The front of a machine's control box needs a removable panel, through which the operator reaches the residual-current breaker. Heights are from the floor, widths from the middle.

- The opening is 960 wide and runs from 1085 to 1183. A lintel below, two legs and a rail above frame it, all flush.
- M5 threads are at heights 1073 and 1200, in the middle and 450 to each side.
- The breaker's nose, 72 wide and 45 high, is centred 200 to the right at 1132. It stands 15.5 proud of the frame.
- A bracket behind the panel carries the breaker. Its M4 threads are 52 to each side of the breaker's centre.
- The panel comes on from the front, over the breaker.
- It carries a mains device and must take an earth stud on its back.
- 120 panels are needed a year.

A flat sheet is enough here, because the frame backs it on all four sides. The panel is 990 x 143 and laps the legs by 15, the lintel by 20 and the upper rail by 25, so the opening is covered all round.

It is DC01, 1.5 thick, and everything in it is cut in one pass by laser. Six 5.5 holes match the frame's M5 threads, and two 4.5 holes, 104 apart, hold the breaker's bracket.

The window is 74 x 47. That leaves 1 round the breaker's nose, so the panel slips over it from the front while little of the live box lies open. The panel's outer corners are rounded to 3, as hands touch them; the window's are square.

The earth stud is welded to the back before powder coating, while the steel is still bare.

CAD program (FreeCAD, mm):

```python
"""Breaker panel, seen from the front: x = 0 is the middle of the machine, y = 0 the breaker's height, 1132 from the floor, and z = 0 the panel's back."""

import FreeCAD as App
import Part
from FreeCAD import Vector


def pm(size, middle=0):
    return (middle - size, middle + size)


def grid(xs, ys, zs):
    xs, ys, zs = [v if isinstance(v, (tuple, list)) else (v,) for v in (xs, ys, zs)]
    return [Vector(x, y, z) for x in xs for y in ys for z in zs]


CLEAR = {3: 3.4, 4: 4.5, 5: 5.5, 6: 6.6, 8: 9, 10: 11}
HALF_W = 600
SHEET = 1.5
COVER_SCREW_XS = (-450, 0, 450)
HOOD_LEG_W = 120
HOOD_OPENING_X = HALF_W - HOOD_LEG_W
PANEL_ZS, PANEL_SCREW_ZS = (1065, 1208), (1073, 1200)
BREAKER_X, BREAKER_Z, BREAKER_W, BREAKER_SCREW = 200, 1132, 72, 52


def block(xs, ys, zs):
    return Part.makeBox(*(abs(b - a) for a, b in (xs, ys, zs)), Vector(min(xs), min(ys), min(zs)))


def rounded(xs, ys, zs, radius):
    """A block with round upright corners."""
    box = block(xs, ys, zs)
    upright = [e for e in box.Edges if e.BoundBox.ZLength > abs(zs[1] - zs[0]) / 2]
    return box.makeFillet(radius, upright)


def drill(shape, points, diameter, depth):
    return shape.cut([Part.makeCylinder(diameter / 2, depth, p) for p in points])


panel = rounded(pm(HOOD_OPENING_X + 15), [z - BREAKER_Z for z in PANEL_ZS], (0, SHEET), 3)
panel = drill(panel, grid(COVER_SCREW_XS, [z - BREAKER_Z for z in PANEL_SCREW_ZS], 0), CLEAR[5], SHEET)
panel = panel.cut(block(pm(BREAKER_W / 2 + 1, BREAKER_X), pm(23.5), (0, SHEET)))
panel = drill(panel, grid(pm(BREAKER_SCREW, BREAKER_X), 0, 0), CLEAR[4], SHEET)

result = panel
Part.show(result)
```
